A charging robot looks ahead through a small camera in its front wall, and this piece holds that camera back from the surface so that nothing knocks it. The wall is 1.5 mm painted steel with a 50 mm hole; the camera has an M22 x 1 thread 22 mm long, a 48 mm flange and a nose 9 mm high, weighs 55 g, and must end at least 5 mm behind the wall's outer face. Measured from the camera's axis and that outer face, a ledge 25 mm above the axis leaves a notch 28 mm wide and 20 mm deep; rain reaches the front, and 150 are needed a year.

The camera needs a recessed seat that becomes part of the wall. I turn a round cup from S235 bar, which welds to the steel wall and takes the same powder coat. At 150 a year a drawing die isn't worth making.

The inside is 50 mm across, like the wall's hole, so the recess runs on without a step and the 48 mm flange drops in with 1 mm to spare all round. It is 14 mm deep. With the wall's 1.5 mm, the 9 mm nose ends 6.5 mm below the surface.

The floor and rim are 2.5 mm thick. The floor has a 22.5 mm hole for the M22 thread, which leaves 19.5 mm of thread behind it for a nut. That hole is 0.25 mm clear of the thread all round, so the camera's flange is bedded on a bead of sealant against the rain. For the same reason the cup's weld runs right round inside the mouth, where the rim meets the wall, and is ground flush. Outside, the cup measures 55 mm. At the ledge's height it is only 23 mm wide, and it ends 18 mm behind the outer face, so it clears the notch.

The part in FreeCAD (millimetres):

```python
"""Camera cup. Its rim is on z = 0, the wall's inner face, 1.5 behind the outer one; z points out of the wall, along the camera's axis."""

import FreeCAD as App
import Part
from FreeCAD import Vector

CUP_D = 50
CUP_DEEP = 14
CUP_WALL = 2.5
CAMERA_THREAD = 22


def turned(profile):
    """Revolves a profile of (radius, z) about z."""
    points = [Vector(radius, 0, z) for radius, z in profile]
    face = Part.Face(Part.makePolygon(points + points[:1]))
    return face.revolve(Vector(0, 0, 0), Vector(0, 0, 1), 360)


CUP_OUTSIDE = [(CUP_D / 2 + CUP_WALL, 0), (CUP_D / 2 + CUP_WALL, -CUP_DEEP - CUP_WALL)]
CUP_INSIDE = [(CUP_D / 2, 0), (CUP_D / 2, -CUP_DEEP), (CAMERA_THREAD / 2 + 0.25, -CUP_DEEP), (CAMERA_THREAD / 2 + 0.25, -CUP_DEEP - CUP_WALL)]

cup = turned(CUP_OUTSIDE + CUP_INSIDE[::-1])

result = cup
Part.show(result)
```
